Two arms of a toy drone, one front and one rear, share this upper half, 400,000 a year, which must show that their propellers turn clockwise. From the rotor axis at the motor's height, its lower half has a 5.2 mm hinge sleeve at x -51, y -2, between jaws ±2.7 mm high, 1.2 mm screws (heads 2.3 mm) rising to z 3 at (7.75, 0) and (-6.9, ±5.55), and a 2.6 mm spigot 0.95 mm high, with a screw pilot, at (-35, 0). Between the halves lie a 7 x 16 mm motor from x -7 back, which needs air, its 5.2 mm pinion, two 0.6 mm leads to the hinge and a 10.4 mm gear reaching z 3.4, but recessed to z 3.25 under the bush's flange; a 3 mm bush, its 0.3 mm flange inside, passes 0.27 N of lift into the cover, the hub turns above z 4.95 and the blades above z 6.

I split the arm at the motor's axis, so each half is an open trough that a plain mould can release. ABS with walls of about 1 mm makes half an octagon 9 mm across, 4.5 mm high, which leaves 1.5 mm to the blades.

The motor's seat is 7.1 mm across, with two narrow ribs at 6.92 mm that crush to centre the can; the gap between them takes glue. The front wall stops the can by its rim, and its 5.6 mm bore clears the pinion. Three slots on each shoulder, 1.7 mm wide, let air in. They open upward, so they need no slides.

The round pod's roof is at 3.65 mm inside, which puts the bush's flange just above the gear. Its boss ends at 4.8 mm, under the hub. Three ears take the rising screws; the fourth screw sits in a counterbore behind the motor. At the hinge the cover thins to 2.55 mm, with a 5.35 mm eye over the sleeve and a window for the leads. Two small dimples mark clockwise.

The model, in CadQuery:

```python
"""Arm cover B."""

import math
import cadquery as cq

WALL = 1
DRAFT = 1
PIN_DRAFT = 0.7
PILOT = 0.95
CLEAR = 1.35
COUNTERBORE = 2.6
ARM_LENGTH, HINGE_OFFSET = 51, 2
ARM_HALF, ARM_SIDE, ARM_FLAT = 4.5, 2.6, 2.1
BEAM_WALL = 1.1
NECK_HALF, NECK_AT, TAPER_AT = 2.55, -40.3, -38
KNUCKLE_R = 4
SLEEVE_D = 5.2
SPIGOT_PLAY = 0.15
HEEL_R = 6.6
HEEL_ANGLE = 250
HEEL_ROOT = (-48, -3.8)
WIRE_WINDOW, WINDOW_HALF = (110, 250), 0.75
POD_R, POD_H, POD_ROOM, POD_STEP = 6.55, 4.65, 3.65, 2.8
EARS = [(7.75, 0), (-6.9, 5.55), (-6.9, -5.55)]
EAR_D, EAR_H = 2.9, 3.1
POD_BOSS_D, POD_BOSS_H = 5.4, 4.8
SLOT_AT, SLOT_PITCH, SLOT_W, SLOT_EDGE = -15, 3.55, 1.7, 1.65
FACET_X, FACET = (-13, -9.7), [(1.2, ARM_HALF), (3.4, 3.5)]  # on each shoulder of the cover
BEAM_SCREW, BEAM_SCREW_Z, BEAM_BOSS_D, BEAM_SPIGOT_D = (-35, 0), 3.3, 4.4, 2.6
PIP_D = 0.9
PIP_H = 0.2
PIP_PITCH = 1.5
ARM_PIP_AT = -27.5
MOTOR_D = 7
MOTOR_AT = -7
SEAT_L, SEAT_PLAY, CRUSH_RIBS, CRUSH = 16.7, 0.1, (-9.5, -20.3), 0.08
PINION_WAY = 5.6
PRESS = 0.04
BUSH_D = 3
SPIGOT_H = 1.1


def slope(degrees):
    return math.tan(math.radians(degrees))


def polar(radius, degrees, about=(0, 0)):
    return about[0] + radius * math.cos(math.radians(degrees)), about[1] + radius * math.sin(math.radians(degrees))


def rect(u0, u1, v0, v1):
    return [(u0, v0), (u1, v0), (u1, v1), (u0, v1)]


def inset(outline, by):
    """The counter-clockwise outline with every side moved inward."""
    points = [cq.Vector(*corner) for corner in outline]
    moved = []
    for k, point in enumerate(points):
        back = (points[k - 1] - point).normalized()
        on = (points[(k + 1) % len(points)] - point).normalized()
        corner = point + (back + on) * (by / on.cross(back).z)
        moved.append((corner.x, corner.y))
    return moved


def pad(outline, height, draft=DRAFT):
    """The outline at z = 0, drawn up to the height and narrowing by the draft."""
    return (
        cq.Workplane("XY")
        .polyline(outline).close()
        .workplane(offset=height)
        .polyline(inset(outline, height * slope(draft))).close()
        .loft(ruled=True)
    )


def boss(place, d, height, draft=DRAFT):
    """A round post of diameter d at z = 0, narrowing upward by the draft."""
    return cq.Workplane(obj=cq.Solid.makeCone(d / 2, d / 2 - height * slope(draft), height, cq.Vector(*place)))


def bore(places, d, start, end):
    return cq.Workplane("XY", origin=(0, 0, start)).pushPoints(places).circle(d / 2).extrude(end - start)


def rod(d, start, end):
    """A cylinder along the motor's axis."""
    return cq.Workplane("YZ", origin=(start, 0, 0)).circle(d / 2).extrude(end - start)


def bar(outline, start, end):
    """An outline in y and z, drawn along x."""
    return cq.Workplane("YZ", origin=(start, 0, 0)).polyline(outline).close().extrude(end - start)


HINGE = (-ARM_LENGTH, HINGE_OFFSET)
SEAT_END = MOTOR_AT - SEAT_L


def arm_beam(plan, wall):
    """The octagonal beam with its flat neck, less the wall."""
    run = NECK_AT - TAPER_AT
    lean = (ARM_HALF - ARM_SIDE) / (ARM_HALF - ARM_FLAT)
    edge = [(v, ARM_HALF - (v - ARM_FLAT) * lean - wall * math.hypot(1, lean)) for v in (0.5, 6)]
    shoulder = bar([*edge, (6, edge[0][1])], -60, 0)
    start = NECK_AT + 0.4 * wall
    neck = (
        cq.Workplane("XZ")
        .polyline([
            (-60, NECK_HALF - wall),
            (start, NECK_HALF - wall),
            (start - 2 * run, 2 * ARM_HALF - NECK_HALF - wall),
            (-60, 8),
        ])
        .close()
        .extrude(8, both=True)
    )
    return pad(plan, ARM_HALF - wall).cut(shoulder).cut(shoulder.mirror("XZ")).cut(neck)


# The room inside the arm
half = ARM_HALF - WALL
room = (
    arm_beam(
        [(-3, half), (HINGE[0] + KNUCKLE_R, half), (HINGE[0] + KNUCKLE_R, 0.7 - half), (-42, -half), (-3, -half)],
        BEAM_WALL,
    )
    .union(boss((0, 0), 2 * (POD_R - WALL), POD_ROOM))
    .cut(pad(rect(SEAT_END - BEAM_WALL, MOTOR_AT + WALL, -5, 5), 5, -PIN_DRAFT))  # motor seat
    .cut(boss(BEAM_SCREW, BEAM_BOSS_D, 5, -PIN_DRAFT))
)

# The pod, with its rim rounded
rim = POD_R - POD_H * slope(DRAFT)
pod = (
    cq.Workplane("XZ")
    .polyline([
        (0, 0),
        (POD_R, 0),
        (rim, POD_H),
        (POD_BOSS_D / 2, POD_H),
        (POD_BOSS_D / 2 - 0.25, POD_BOSS_H),
        (0, POD_BOSS_H),
    ])
    .close()
    .revolve(360, (0, 0, 0), (0, 1, 0))
    .edges(cq.selectors.RadiusNthSelector(-2))
    .fillet(0.4)
)

cover = (
    arm_beam(
        [
            (-3, ARM_HALF),
            (HINGE[0], ARM_HALF),
            HINGE,
            polar(HEEL_R, HEEL_ANGLE, HINGE),
            HEEL_ROOT,
            (-42, -ARM_HALF),
            (-3, -ARM_HALF),
        ],
        0,
    )
    .union(boss(HINGE, 2 * KNUCKLE_R, NECK_HALF))
    .union(pod)
)
for ear in EARS:
    cover = cover.union(boss(ear, EAR_D, EAR_H))
cover = cover.union(pad(rect(POD_R - 1, EARS[0][0], -1.1, 1.1), EAR_H - 0.2)).cut(room)

# The motor's seat: two ribs crush to centre the can, and the gap between them takes the glue
seat = rod(MOTOR_D + SEAT_PLAY, SEAT_END, MOTOR_AT)
for x in CRUSH_RIBS:
    seat = seat.cut(rod(MOTOR_D + 1, x - 0.3, x + 0.3))
seat = seat.union(rod(MOTOR_D - CRUSH, SEAT_END, MOTOR_AT))
cover = (
    cover.cut(seat)
    .cut(rod(PINION_WAY, MOTOR_AT, MOTOR_AT + 2))  # the front wall stops the can by its rim and clears the pinion's teeth
    .cut(rod(MOTOR_D - 2.4, SEAT_END - 2, SEAT_END))
)

for k in range(3):
    middle = SLOT_AT - k * SLOT_PITCH
    slot = bar(
        [
            (SLOT_EDGE, 0),
            (ARM_HALF - WALL - 0.05, 0),
            (ARM_HALF - WALL - 0.1, ARM_SIDE + 0.1),
            (6, ARM_SIDE + 0.1),
            (6, 6),
            (SLOT_EDGE - 0.1, 6),
        ],
        middle - SLOT_W / 2,
        middle + SLOT_W / 2,
    )
    cover = cover.cut(slot).cut(slot.mirror("XZ"))
cover = cover.cut(bore([(0, 0)], BUSH_D - PRESS, 0, 6))

# The leads' way round the hinge
leads = (
    cq.Workplane("XY")
    .polyline([
        HINGE,
        *(polar(6, a, HINGE) for a in (WIRE_WINDOW[0], 160, 200)),
        polar(KNUCKLE_R + 1.2, WIRE_WINDOW[1], HINGE),
        (HINGE[0] + 5, -2.4),
        (HINGE[0] + 5, HINGE[1] - HINGE_OFFSET),
    ])
    .close()
    .extrude(WINDOW_HALF)
)
cover = cover.cut(leads).cut(bore(EARS, PILOT, 0, EAR_H))

# the step in the pod's rim
step = (
    cq.Workplane("XY", origin=(POD_STEP, 0, POD_H - 0.7))
    .box(8 - POD_STEP, 16, 0.7, centered=(False, True, False))
    .cut(bore([(0, 0)], 2 * POD_R - 1, 0, POD_H))
)
facet = bar([*FACET, (FACET[1][0] + 0.5, ARM_HALF)], *FACET_X)
cover = cover.cut(step).cut(facet).cut(facet.mirror("XZ"))

# One pip marks the arms and blades that turn counter-clockwise, two the others
pips = [(ARM_PIP_AT + k * PIP_PITCH, 0) for k in range(2)]
cover = cover.cut(bore(pips, PIP_D, ARM_HALF - PIP_H, ARM_HALF))

# The screw behind the motor, and the eye for the lower half's sleeve
cover = (
    cover.cut(bore([BEAM_SCREW], BEAM_SPIGOT_D + SPIGOT_PLAY, 0, SPIGOT_H))
    .cut(bore([BEAM_SCREW], CLEAR, 0, ARM_HALF))
    .cut(bore([BEAM_SCREW], COUNTERBORE, BEAM_SCREW_Z, ARM_HALF))
    .cut(bore([HINGE], SLEEVE_D + SPIGOT_PLAY, 0, NECK_HALF))
)

result = cover.mirror("XZ")
```
